- One of the two eyes of a friendly reception robot; it should look glossy and blue and read as an eye across a lobby.
- Datum: centre of the socket's flat floor, z outward.
- Socket in the face: an oval 43 mm wide and 52 mm high at the floor, about 3.5 mm deep at its middle, measured from the face's curve, opening outward. The face curves away, so the socket's wall is only about 1.5 mm high on the side toward the ear.
- A shadowed margin should remain visible all round.
- No moving parts and no light behind it.
- Visitors touch and wipe it; children will pick at its edge.
- 1,000 a year.

Gloss and depth come from a clear, tinted material with a polished surface, so the eye is moulded in blue polycarbonate. Bare, it scratches easily and would soon turn dull under wiping, so its front must get a clear hard coat, as spectacle lenses do, before it is fitted.

It is an oval lens of 37 × 48 mm. In the 43 × 52 mm socket that leaves a shadowed margin of 3 mm at the sides and 2 mm above and below. The back is flat, to be bonded over its whole area to the socket's floor. The lens is 4 mm thick, so its crown stands only 0.5 to 1 mm proud of the face's curve, most toward the ear. Above, below and toward the nose its edge lies below the face, where fingernails find little hold. Toward the ear the upright rim, 1.8 mm high, stands about 0.3 mm above the socket's wall, so a nail can reach it and the bond has to hold. The back measures π × 18.5 × 24 = 1,395 mm², and a pull of 50 N at that edge loads the bond with at most 5 × 50 / 1,395 = 0.18 N/mm², which is little for a structural adhesive. From a nearly upright rim the front curves in to the crown. A shallow oval dish, 16 × 24 mm at its floor and set 1 mm above centre, makes the pupil. Under it 2.8 mm of material remains.

The part in CadQuery (millimetres):

```python
"""Eye. Tinted lens with a dished pupil."""

import cadquery as cq

EYE_W = 37
EYE_H = 48


def oval(width, height, place, length, grow):
    """An elliptic plug along z from place, which widens by grow a side."""
    return (
        cq.Workplane("XY", origin=place)
        .ellipse(width / 2, height / 2)
        .workplane(offset=length)
        .ellipse(width / 2 + grow, height / 2 + grow)
        .loft(ruled=True)
    )


sections = [
    cq.Wire.makeEllipse(
        EYE_W / 2 - shrink,
        EYE_H / 2 - shrink,
        cq.Vector(0, 0, z),
        cq.Vector(0, 0, 1),
        cq.Vector(1, 0, 0),
    )
    for z, shrink in ((0, 0), (1.8, 0.6), (3.2, 3), (4, 7))
]
eye = cq.Workplane(obj=cq.Solid.makeLoft(sections)).cut(
    oval(16, 24, (0, 1, 2.8), 2, 2.5)
)

result = eye
```
